This is the moving part of a glass drain valve. It slides in a polished 27 mm bore and shuts on a 45° cone, which narrows from the bore to a 16 mm throat. Datum is the cone's narrow edge; distances run up the bore.

Liquid enters through a 20 mm side hole between 16 and 36 mm. Nothing may leak past you towards the top. A fixed guide at 69 mm is the opening stop, after 10.5 mm of travel.

An 8 mm steel rod drives the part. It turns as it moves, but your part must not have to. Its flat tip pushes with up to 500 N. For pulling, it has a groove 4 mm wide and 5 mm in diameter, centred 45.4 mm above the tip.

Full vacuum, water and ethanol, 5 to 80 °C, 500 a year.

PTFE seals on glass without grease and stands the liquids, so the core is turned from it.

Only a narrow band meets the seat, from 9 to 10 mm radius. On its 60 mm² of end area, 500 N gives about 8 MPa. The nose above it is 22 mm across, which leaves 2.5 mm all round for the flow.

The upper part is a 26.6 mm piston with a groove for an O-ring of 21.2 x 3.55, squeezed 18% in the bore. It sits 44 mm up, above the side hole.

The rod enters an 8.2 mm hole that ends 8 mm above datum. It pushes close behind the seat, so little PTFE lies between to creep or shrink. A 3 mm cross hole, 4.1 mm off the axis, takes a pin that runs in the rod's groove: the rod turns freely, yet draws the core open. The core ends at 58.5 mm, 10.5 mm short of the guide.

The part in OpenSCAD (millimetres):

```openscad
// Core. It slides without turning: the spindle's tip pushes it shut, and a pin in the spindle's groove draws it open.
// Drawn shut. The datum, the cone's narrow edge, is at z = SEAT_Z = 22, not at z = 0.

$fn = 96;
eps = 0.01;

GLASS_WALL = 4;
BARREL_R = 17.5;
BARREL_END = 96;
SPOUT_R = 12;
THROAT_R = SPOUT_R - GLASS_WALL;
SHOULDER_Z = 16;
SEAT_Z = SHOULDER_Z + 6;  // leaves thick glass behind the seat
NOSE_R = 11;
ROD_D = 8;
PITCH = 1.5;
STROKE = 7 * PITCH;  // from the seat to the guide
PISTON_R = 13.3;
PISTON_Z = 60;
GROOVE_Z = 66;
GROOVE_R = 10.6;
GROOVE_W = 4.8;
ROD_BORE = ROD_D + 0.2;
SPIGOT_DOWN = 5;
CORE_END = BARREL_END - SPIGOT_DOWN - STROKE;
ROD_Z = SEAT_Z + 8;  // the spindle pushes just behind the seat, so that little PTFE shrinks between them
PIN_Z = 75;
PIN_X = ROD_BORE / 2;
PIN_D = 3;

function to_axis(profile) = [
    [0, profile[0][1]],
    each profile,
    [0, profile[len(profile) - 1][1]]
];

module turned(profile) {
    rotate_extrude() polygon(profile);
}

module tube(d, wall, length) {
    difference() {
        cylinder(d = d, h = length);
        translate([0, 0, -eps]) cylinder(r = d / 2 - wall, h = length + 2 * eps);
    }
}

SEAT_LAND = [for (up = [1, 2]) [THROAT_R + up, SEAT_Z + up]];  // only this narrow band meets the glass cone
CORE_PROFILE = [
    [THROAT_R - 3, SEAT_Z - 1],
    each SEAT_LAND,
    [NOSE_R, SEAT_Z + 5],
    [NOSE_R, PISTON_Z - 4],
    [PISTON_R, PISTON_Z],
    [PISTON_R, CORE_END]
];

difference() {
    turned(to_axis(CORE_PROFILE));

    // O-ring ISO 3601, 21.2 x 3.55
    translate([0, 0, GROOVE_Z - GROOVE_W / 2])
        tube(2 * BARREL_R, BARREL_R - GROOVE_R, GROOVE_W);

    translate([0, 0, ROD_Z])
        cylinder(d = ROD_BORE, h = CORE_END - ROD_Z + eps);

    translate([PIN_X, 0, PIN_Z])
        rotate([90, 0, 0])
            cylinder(d = PIN_D, h = 2 * BARREL_R, center = true);
}
```
